Two supports carry the pressure hull of an underwater vehicle on its floor plate. Datum: the hull's axis, in mm.
- The hull is a tube of 127 diameter. A rubber strip, 1.5 thick and 12 wide, lies between it and the support and is squeezed by 0.2.
- The floor is 89 below the axis. M5 screws come up through it at 41 to each side.
- A hoop closes over the hull. Its ears end 2 above the axis and have M5 threads at 81 to each side. Cap screws with 8.5 heads, 25 long, are driven into them straight from below.
- A 6 mm cable with a 15 mm plug on its end runs fore and aft, 24 to one side and 75 below the axis. The support may be fitted either way round.
- The hull weighs 4.2 kg; count twice that on the two supports. Fresh and sea water.
- 100 a year.

The load is only 41 N a support, so the interfaces set the shape. At 100 a year I mill it from 12 mm 6061 plate, the strip's width, and hard anodise it against sea water.

The cradle's radius is 64.8: the tube's 63.5 plus the squeezed strip. The foot is 100 wide, with M5 threads 12 deep. Above it the sides lean out to ears 12 thick, which end 2 below the hull's axis. That leaves 4 mm to the hoop's ears, so tightening grips the rubber before metal meets metal. The sides stay inboard of the screw heads, so a key comes straight up.

Two 18 mm holes pass the cable's plug, one on each side, so the piece fits either way round. About 5 mm of metal remains above and below each. Their edges have 1 mm chamfers to spare the cable.

The model, in FreeCAD:

```python
"""Saddle."""

import math

import FreeCAD as App
import Part
from FreeCAD import Vector

SIDES = (-1, 1)
CLEAR = {2: 2.4, 2.5: 2.9, 3: 3.4, 4: 4.5, 5: 5.5, 6: 6.6, 8: 9}  # clearance holes, ISO 273 medium
PITCH = {2: 0.4, 2.5: 0.45, 3: 0.5, 4: 0.7, 5: 0.8, 6: 1, 8: 1.25, 10: 1.5}
BLEND = 3.5  # inside corners of milled pieces
PLATE_T = 10  # floor plate
BOTTOM_Z = 5
BOTTOM_TOP = BOTTOM_Z + PLATE_T
HULL_D = 127
HULL_Z = 104
SADDLE_T = 12
LINER_T = 1.5
LINER_SQUEEZE = 0.2
SADDLE_R = HULL_D / 2 + LINER_T - LINER_SQUEEZE
HOOP_GAP = 2
HOOP_END = 88
HOOP_SCREW_X = 81
SADDLE_SCREW_X = 41
SADDLE_FOOT = BOTTOM_TOP - HULL_Z
SADDLE_HALF = [(50, SADDLE_FOOT, 2), (50, -56, 20), (74, -14, BLEND), (HOOP_END, -14, 2), (HOOP_END, -HOOP_GAP, 1)]
SADDLE_WAY, SADDLE_WAY_X, SADDLE_WAY_Y, SADDLE_WAY_EDGE, SADDLE_THREAD = 18, 24, -75, 1, 12  # the ways pass the cable's plug, and their chamfers spare the cable
SADDLE_WAYS = [(s * SADDLE_WAY_X, SADDLE_WAY_Y) for s in SIDES]


def outline(points, z):
    """A face at height z through points (x, y, radius)."""
    corners = []
    for i, (x, y, radius) in enumerate(points):
        p = Vector(x, y, z)
        before = points[i - 1]
        after = points[(i + 1) % len(points)]
        a = (Vector(before[0], before[1], z) - p).normalize()
        b = (Vector(after[0], after[1], z) - p).normalize()
        half = a.getAngle(b) / 2
        reach = radius / math.tan(half)
        middle = p + (a + b).normalize() * (radius / math.sin(half) - radius)
        corners.append((p + a * reach, middle, p + b * reach))
    edges = []
    for i, (start, middle, end) in enumerate(corners):
        edges.append(Part.Arc(start, middle, end).toShape())
        edges.append(Part.LineSegment(end, corners[(i + 1) % len(corners)][0]).toShape())
    return Part.Face(Part.Wire(edges))


def mirrored(points):
    return [(-x, *rest) for x, *rest in reversed(points)]


def core_depth(d, depth):
    return round(depth + 2 * PITCH[d], 1)


def drill(part, d, depth, holes):
    """Blind holes with the point of a 118 degree drill, each given by its start and its direction."""
    for at, along in holes:
        shank = Part.makeCylinder(d / 2, depth + 1, at - along, along)
        point = Part.makeCone(d / 2, 0, 0.3 * d, at + along * depth, along)
        part = part.cut(shank.fuse(point))
    return part


def pierce(part, d, depth, holes):
    """Holes of one diameter to a flat end, or right through a wall."""
    for at, along in holes:
        part = part.cut(Part.makeCylinder(d / 2, depth + 1, at - along, along))
    return part


def tap(part, d, depth, holes):
    """Blind tapped holes: the thread at its major diameter, the core hole two pitches deeper."""
    part = drill(part, d - PITCH[d], core_depth(d, depth), holes)
    return pierce(part, d, depth, holes)


SADDLE_FOOT_HOLES = [(Vector(s * SADDLE_SCREW_X, SADDLE_FOOT, 0), Vector(0, 1, 0)) for s in SIDES]
SADDLE_EAR = -HOOP_GAP - SADDLE_HALF[3][1]
SADDLE_EAR_HOLES = [(Vector(s * HOOP_SCREW_X, -HOOP_GAP - SADDLE_EAR, 0), Vector(0, 1, 0)) for s in SIDES]

saddle = outline(SADDLE_HALF + mirrored(SADDLE_HALF), -SADDLE_T / 2).extrude(Vector(0, 0, SADDLE_T))
saddle = saddle.cut(Part.makeCylinder(SADDLE_R, SADDLE_T + 2, Vector(0, 0, -SADDLE_T / 2 - 1)))
for x, y in SADDLE_WAYS:
    saddle = saddle.cut(Part.makeCylinder(SADDLE_WAY / 2, SADDLE_T + 2, Vector(x, y, -SADDLE_T / 2 - 1)))
way_edges = [e for e in saddle.Edges if isinstance(e.Curve, Part.Circle) and abs(e.Curve.Radius - SADDLE_WAY / 2) < 1e-6]
saddle = saddle.makeChamfer(SADDLE_WAY_EDGE, way_edges)
saddle = tap(saddle, 5, SADDLE_THREAD, SADDLE_FOOT_HOLES)
saddle = pierce(saddle, CLEAR[5], SADDLE_EAR + 1, SADDLE_EAR_HOLES)

result = saddle
Part.show(result)
```
